A robot's controller board is mounted on its back, and the robot sometimes falls on it. Design what meets the floor first. Datum: the board's outer face, at the middle of its four posts; x sideways, y up.

- Posts: ends 25 mm above the board at x ±18, y ±25.5, with M3 threads.
- Servo plugs stand 16.5 mm high at x ±30, from y 1.5 to 19.5 and from 31.5 to 45. They must be pulled by hand with the part in place.
- A blade fuse at x 0, y -21 must also stay within reach.
- The power converters under it need air.
- On each side, five leg leads at y -25.5 and three arm leads at y 25.5 need tying down at x ±30, so that limbs do not pull on the plugs.
- The robot weighs 1.75 kg; the floor is flat and indoors.
- 1,000 are needed each year.

Four posts already stand at the right height, so a flat plate is enough and needs no bends. It is 1.5 mm 5052, laser cut and anodised. Its outer face lies 26.5 mm above the board, 10 mm beyond the plugs. On a flat floor the slack arm leads give way and the screw heads take the blow, which goes straight down the posts instead of bending the plate.

The main plate is 46 × 60 mm, narrow enough to leave the plugs at both sides open to the fingers. A notch 28 mm wide and 18 mm high in the lower edge gives access to the fuse. Four slots of 26 × 5 mm let warm air out.

At the level of the posts, ears extend the width to 64 mm. A small slot in each leaves a bar 4 mm wide, centred at x 30, and a cable tie round it holds the stack of leads. The servo plugs lie beyond the plate's edges, so a raised object could still strike them.

CAD program (build123d, mm):

```python
"""Guard."""

import math
from functools import cache
from build123d import *

THIN = 1.5
M3_CLEAR = 3.2
BOARD_HOLE_X = 18.0
BOARD_HOLE_Z = 25.5
HEADER_X = 30.0
GUARD, GUARD_NOTCH, GUARD_VENT, GUARD_VENT_STEP, EAR_W, EAR_BAR, TIE_SLOT = (46.0, 60.0), (28.0, 18.0), (26.0, 5.0), 9.0, 7.0, 4.0, (1.5, 3.2)
SIDES = (1, -1)


def both(points):
    return [(side * x, y) for x, y in points for side in SIDES]


def round_corners(sketch, points, radius):
    fillet([v for v in sketch.vertices() if any(math.dist((v.X, v.Y), p) < 0.01 for p in points)], radius)


BOARD_HOLES = both([(BOARD_HOLE_X, side * BOARD_HOLE_Z) for side in SIDES])


def guard_plate():
    with BuildSketch() as plate:
        RectangleRounded(*GUARD, 3)
        with GridLocations(0, 2 * BOARD_HOLE_Z, 1, 2):
            RectangleRounded(2 * HEADER_X + EAR_BAR, EAR_W, 1)
        with Locations((0, -GUARD[1] / 2)):
            RectangleRounded(GUARD_NOTCH[0], 2 * GUARD_NOTCH[1], 3, mode=Mode.SUBTRACT)
        round_corners(plate, both([(GUARD_NOTCH[0] / 2, -GUARD[1] / 2)]), 2)
        with Locations((0, GUARD_NOTCH[1] / 2)), GridLocations(0, GUARD_VENT_STEP, 1, 4):
            SlotOverall(*GUARD_VENT, mode=Mode.SUBTRACT)
        with GridLocations(2 * HEADER_X - EAR_BAR - TIE_SLOT[0], 2 * BOARD_HOLE_Z, 2, 2):
            RectangleRounded(*TIE_SLOT, 0.3, mode=Mode.SUBTRACT)
        with Locations(BOARD_HOLES):
            Circle(M3_CLEAR / 2, mode=Mode.SUBTRACT)
    return plate.sketch


@cache
def make_guard():
    """Meets the floor before the plugs do in a fall on the back. The leads are tied to its ears; plugs and fuse stay within reach. z = 0 is its underside, on the posts' ends, 25 mm above the board's outer face"""
    with BuildPart() as guard:
        extrude(guard_plate(), THIN)
    return guard.part


result = make_guard()
```
